Down the middle of a four-bay laboratory instrument runs a space for driver boards and mains wiring, and spills in the bays beside it must stay out. The barrier stands on the deck between end walls 462 mm apart, under a cover whose roof is 72.5 mm above the deck and whose screw ears, 127 mm apart inside, hang outside the barrier. Over the last 11 mm at each end the cover drops to 68.1 mm. Docking plugs of 27.6 x 4.6 mm enter from both sides, 115 mm either way from the middle and 48.6 mm up, into sockets just inside. Cables rise through two grommets with 37 mm flanges, 32 mm either side of the middle, and mains wires through a deck opening 96 mm wide that reaches 55 mm in from the rear wall. It carries the cover, by three M3 screws a side, 62.5 mm above the deck: two 190 mm either way from the middle, and one 40 mm from it, forward on one side and back on the other. It also carries the boards' twelve M4 pillars, which screw through it into nuts in the deck, 20, 80 and 150 mm either way from the middle and 50 mm either side of the centre line; 600 a year are required.

To keep water from mains wiring, the barrier should have as few seams as possible. A single U of 2 mm DC01 steel, laser-cut, bent and powder-coated, makes the floor and both walls without a joint at the deck, and it can be earthed. But the coat insulates, and a U coated all over would have no bond to earth. So a circle of 12 mm is masked round two of the pillar holes, one at either end, on the floor's upper side; there the pillars bear on bare steel and join it to the nuts in the earthed deck.

- It is 461 mm long, which leaves 0.5 mm at each end wall. A spill could run in through these slits, or creep under the floor to the opening for the mains wires. So a bead of neutral-cure silicone sealant, on the bays' side, closes the foot of both walls when the U is fitted to the deck, and the four upright ends once the end walls stand round it. At the foot it fills the hollow under the bend, flush with the wall, to stay clear of what docks there.
- It is 126.24 mm wide in bare steel, and 126.4 mm over a coat of 0.08 mm on each face, give or take 0.3 mm. With 126.8 mm of steel, the coat would leave 0.04 mm between the cover's ears, too little for bends that vary by 0.3 mm, and the ears might jam. This width leaves 0.3 to 0.9 mm, and the screws draw the ears in.
- The walls rise 72.5 mm to the cover's roof. Their ends step down to 68.1 mm, where the cover is lower.
- Four windows of 36 x 11 mm admit the plugs, with about 3 mm above and below. They are too low for a 12 mm test finger, and their sills are 43 mm above the deck, far over any puddle.
- The floor has 40 mm holes round the grommets, because their 37 mm flanges lie on the deck.
- The rear end is notched to match the deck's opening for the mains wires.

The part in build123d (millimetres):

```python
"""Spine channel. The origin is on the bench, 85 mm below the deck and midway between the end walls; the rear is toward -x."""

import math
from build123d import *

HALF_L = 233
DECK_Z = 85
TOP_Z = 160
SPINE_W = 66
BAY_X = 115
STEEL = 2
COAT = 0.08  # powder, on each face
WALL = 2.5
M4_CLEAR = 4.5
CLINCH_M3 = 4.2
SIDES = (-1, 1)


def pair(a, b):
    return [(-a, b), (a, b)]


DECK_NOTCH = (114, 96)
GROMMET_D = 30
GROMMETS = pair(32, 0)
COVER_Z = 153.1
COVER_END = HALF_L - STEEL - 0.5
COVER_SCREWS = [(x, 147.5) for x in (-190, 40, 190)]
CHANNEL_IN = SPINE_W - WALL - STEEL - COAT - 0.3  # the coated walls stand 0.3 inside the cover's ears
DRIVER_HOLES = [(x, s * 50) for x in (20, 80, 150) for s in SIDES]
PLUG_Z = 133.6
CUT = Mode.SUBTRACT
STANDING = (Align.CENTER, Align.CENTER, Align.MIN)


def at_x(x):
    """Sketch plane in y and z; it extrudes toward +x."""
    return Plane.YZ.offset(x)


def at_y(y):
    """Sketch plane in x and z; it extrudes toward -y."""
    return Plane.XZ.offset(-y)


def at_z(z):
    return Plane.XY.offset(z)


def mirrored(half):
    """A symmetric run of points from its right half."""
    return [(-a, b) for a, b in reversed(half)] + half


def both_rows(points):
    """Places on the base, and the same half a turn round."""
    return points + [(-x, -y) for x, y in points]


def pad(plane, size, depth, at=((0, 0),), r=0, taper=0, both=False, mode=Mode.ADD):
    """Sketches rectangles, with corners of radius r, and extrudes them."""
    with BuildSketch(plane) as sketch:
        with Locations(*at):
            if 2 * r == min(size):
                SlotOverall(max(size), min(size), rotation=90 * (size[1] > size[0]))
            elif r:
                RectangleRounded(*size, r)
            else:
                Rectangle(*size)
    extrude(sketch.sketch, depth, dir=plane.z_dir, taper=taper, both=both, mode=mode)


def posts(plane, points, d, depth, taper=0, mode=Mode.ADD):
    """Round bosses that stand on a plane and narrow away from it."""
    tip = d / 2 - abs(depth) * math.tan(math.radians(taper))
    with Locations(*[plane.location * Pos(*p) * Rot(180 * (depth < 0), 0, 0) for p in points]):
        if taper:
            Cone(d / 2, tip, abs(depth), align=STANDING, mode=mode)
        else:
            Cylinder(d / 2, abs(depth), align=STANDING, mode=mode)


def holes(plane, points, d, depth, taper=0):
    posts(plane, points, d, depth, taper, CUT)


def bent(plane, middle, t, width, radius=None, both=False):
    """Sheet of thickness t, bent along its middle line with an inside radius of t."""
    with BuildSketch(plane) as section:
        with BuildLine():
            path = FilletPolyline(*middle, radius=(radius or t) + t / 2, mode=Mode.PRIVATE)
            faces = [path.wire().offset_2d(t / 2, side=side, closed=False) for side in (Side.LEFT, Side.RIGHT)]
            add(faces)
            for end in (middle[0], middle[-1]):
                Line(*[face.vertices().sort_by_distance(end)[0] for face in faces])
        make_face()
    extrude(section.sketch, width, dir=plane.z_dir, both=both)


SPINE_SIDES = [Plane((0, s * SPINE_W, 0), (-s, 0, 0), (0, s, 0)) for s in SIDES]

wall = CHANNEL_IN + STEEL / 2
with BuildPart() as channel:  # from end wall to end wall, so that it shuts the mains parts off from the bays
    bent(at_x(0), mirrored([(wall, DECK_Z + STEEL / 2), (wall, TOP_Z - WALL)]), STEEL, COVER_END, both=True)
    pad(at_z(COVER_Z), (23, 2 * SPINE_W), TOP_Z - COVER_Z, pair(COVER_END, 0), mode=CUT)  # the cover's tongues lie on these steps
    pad(at_z(DECK_Z), DECK_NOTCH, STEEL, [(-HALF_L, 0)], r=6, mode=CUT)
    pad(at_y(0), (36, 11), SPINE_W, pair(BAY_X, PLUG_Z), r=2, both=True, mode=CUT)
    for side in SPINE_SIDES:
        holes(side, COVER_SCREWS, CLINCH_M3, -6)
    holes(at_z(DECK_Z), both_rows(DRIVER_HOLES), M4_CLEAR, STEEL)  # round (150, 50) and (-150, -50) a circle of 12 stays bare on top, for the earth bond
    holes(at_z(DECK_Z), GROMMETS, GROMMET_D + 10, STEEL)

result = channel.part
```
